- Shrouds one 75 mm propeller of a camera quadcopter, and glows with the light of a strip wound round it.
- Datum: rotor axis, heights from the underside of the lower plate. The blade tips run at 20 to 21 mm.
- Lower plate: 2.5 mm thick, bore 81.4 mm, crossed by three 5.3 mm spokes at 0°, 120° and 240°. Three 1.5 mm motor leads lie side by side on the spoke at 0°.
- Upper plate: underside at 27.5 mm, 1.5 mm thick, bore 83.4 mm.
- Posts of 3.5 mm at radius 43.5 mm, at 120° and 240°.
- The strip, 1.9 mm thick with its wrap, passes inside the posts. Its 0.8 mm thick lead runs down outside the wall and out under the foam, beside the motor leads.
- A foam ring, 22 mm tall with an 84.6 mm bore, is pushed on from below and must stay on.
- Takes bumps; 12,000 a year.

Light must pass and bumps must not shatter it, so the duct is clear polycarbonate, injection moulded.

The posts' inner faces are at 41.75 mm. Less the strip and 0.35 mm of air, the wall's outside is at 39.5 mm. A 1.1 mm wall then gives a 76.8 mm throat. The bore is 77 mm at the blades, 1 mm clear of the tips. It flares to 81 mm at the mouth and widens to 79 mm at the exit, so the mould's halves part at the throat.

Two 1.5 mm flanges of 86 mm diameter are caught between the plates and hold the foam between them. The lower one is bevelled by 1 mm to lead it through the foam. Slides form the channel.

Ears on the upper flange go round the posts with 0.2 mm of play. Notches 9 mm wide clear the spokes, and one of 5.2 × 1.9 mm lets the motor leads out. There the lower flange has a gap of 13 mm, which leaves room for the strip's lead beside them.

The part in OpenSCAD (millimetres):

```openscad
// Duct.

$fn = 192;

POST_R = 43.5;  // standoffs on the two outer spokes
BREAK = 0.3;
BASE_T = 2.5;
POST_D = 3.5;
POST_L = 25;
RIM_R = 46;
RING_BORE = 83.4;
ARM_BORE = 81.4;
DUCT_H = 29.4;
DUCT_WALL = 1.1;
THROAT_R = 38.4;
MOUTH_R = 40.5;
EXIT_R = 39.5;
THROAT_Z = 14;
FLARE_Z = 20;
STEP_Z = 5.5;
STEP = 0.25;
FLANGE_T = 1.5;
FLANGE_R = 43;
FLANGE_TAPER = 0.15;
DUCT_EAR_R = 3;
BARB = 1;  // the lower flange is bevelled, and leads the duct through the foam
DUCT_DRAFT = 0.1;
DUCT_PLAY = 0.25;  // the play is on each side, between the moulding and the routed plates
SPOKE_NOTCH_W = 9;
LEAD_NOTCH_W = 5.2;
LEAD_NOTCH_H = 1.9;
FLANGE_GAP = 13;
FIT = 0.2;
LED_SIZE = 5;
eps = 0.01;

OUTER_SPOKES = [120, 240];
DUCT_SEAT = BASE_T;
DUCT_SHOULDER = BASE_T + POST_L;

waist = THROAT_R + DUCT_WALL;
skirt = ARM_BORE / 2 - DUCT_PLAY;
lip = RING_BORE / 2 - DUCT_PLAY;
low = DUCT_SEAT + FLANGE_T;
high = DUCT_SHOULDER - FLANGE_T;

function direction(v) = atan2(v[1], v[0]);

function arc(c, r, from, to, n = 6) =
    [for (i = [0:n]) let (a = from + (to - from) * i / n) c + r * [cos(a), sin(a)]];

// The corner p between its neighbours a and b, rounded to radius r.
function fillet(a, p, b, r) =
    let (u = (a - p) / norm(a - p),
         v = (b - p) / norm(b - p),
         half = acos(u * v) / 2,
         c = p + (u + v) / norm(u + v) * r / sin(half),
         from = direction(p + u * r / tan(half) - c),
         to = direction(p + v * r / tan(half) - c),
         sweep = (to - from + 540) % 360 - 180)
    arc(c, r, from, from + sweep);

// The flared inlet, tangent to the throat, and the rounded edge of its mouth.
function inlet() =
    let (start = [THROAT_R + DUCT_DRAFT, FLARE_Z],
         chord = [MOUTH_R, DUCT_H] - start,
         normal = [FLARE_Z - THROAT_Z, -DUCT_DRAFT] / norm([FLARE_Z - THROAT_Z, DUCT_DRAFT]),
         r = chord * chord / (2 * chord * normal),
         c = start + r * normal,
         edge_z = DUCT_H - BREAK,
         edge = [c[0] - sqrt(pow(r - BREAK, 2) - pow(edge_z - c[1], 2)), edge_z],
         meet = direction(edge - c))
    concat(arc(c, r, direction(start - c), meet, 24),
           [for (i = [1:6]) let (a = meet + (90 - meet) * i / 6) edge + BREAK * [cos(a), sin(a)]]);

// The bore's profile from the exit up to the mouth: a stepped diffuser, the throat and a flared inlet.
function duct_bore() = concat(
    [[EXIT_R, 0],
     [EXIT_R - DUCT_DRAFT, STEP_Z],
     [EXIT_R - DUCT_DRAFT - STEP, STEP_Z + STEP],
     [THROAT_R, THROAT_Z - LED_SIZE / 2],
     [THROAT_R, THROAT_Z + LED_SIZE / 2]],
    inlet());

module section() {
    mouth = [MOUTH_R, DUCT_H];
    rim = [lip - DUCT_DRAFT / 2, DUCT_H];
    shoulder = [lip, DUCT_SHOULDER];
    upper_top = [FLANGE_R, DUCT_SHOULDER];
    upper_bottom = [FLANGE_R, high];
    upper_root = [lip - DUCT_WALL / 2, high - FLANGE_TAPER];
    waist_top = [waist + DUCT_DRAFT, FLARE_Z];
    waist_bottom = [waist, THROAT_Z - LED_SIZE / 2];
    lower_root = [skirt, low + FLANGE_TAPER];
    lower_top = [FLANGE_R, low];
    barb = [FLANGE_R - BARB, DUCT_SEAT];
    seat = [skirt, DUCT_SEAT];
    foot = [skirt - DUCT_DRAFT, 0];

    polygon(concat(
        duct_bore(),
        fillet(mouth, rim, shoulder, BREAK),
        fillet(rim, shoulder, upper_top, DUCT_PLAY),
        [upper_top, upper_bottom],
        fillet(upper_bottom, upper_root, waist_top, DUCT_WALL / 2),
        [waist_top, [waist, THROAT_Z + LED_SIZE / 2], waist_bottom],
        fillet(waist_bottom, lower_root, lower_top, DUCT_WALL / 2),
        [lower_top, [FLANGE_R, DUCT_SEAT + BARB], barb],
        fillet(barb, seat, foot, DUCT_PLAY),
        [foot]
    ));
}

module at_ears() {
    for (a = OUTER_SPOKES)
        rotate([0, 0, a]) translate([POST_R, 0]) children();
}

// The holes end at the shoulder, under the fillet at the foot of the lip.
module duct_post_holes() {
    difference() {
        translate([0, 0, DUCT_SEAT - eps])
            at_ears() cylinder(r = POST_D / 2 + FIT, h = POST_L + 2 * eps);
        translate([0, 0, DUCT_SHOULDER])
            cylinder(r = lip + DUCT_PLAY - eps, h = 1);
    }
}

// Notches for the three spokes, the way for the motor leads over the one at 0°, and the lower flange's gap for the strip's lead.
module duct_notches() {
    notch_l = 2 * (POST_R - THROAT_R) + 2;
    for (a = [0, 120, 240])
        rotate([0, 0, a]) translate([POST_R, 0, 0])
            cube([notch_l, SPOKE_NOTCH_W, 2 * DUCT_SEAT], center = true);
    translate([POST_R - notch_l / 2, -LEAD_NOTCH_W / 2, DUCT_SEAT - eps])
        cube([notch_l, LEAD_NOTCH_W, LEAD_NOTCH_H + eps]);
    translate([ARM_BORE / 2, -FLANGE_GAP / 2, DUCT_SEAT - eps])
        cube([RIM_R - ARM_BORE / 2, FLANGE_GAP, LEAD_NOTCH_H + eps]);
}

module duct() {
    difference() {
        union() {
            rotate_extrude() section();
            // ears round the standoffs
            translate([0, 0, high]) linear_extrude(FLANGE_T)
                difference() {
                    at_ears() circle(DUCT_EAR_R);
                    circle(FLANGE_R - FLANGE_T);
                }
        }
        duct_notches();
        duct_post_holes();
    }
}

duct();
```
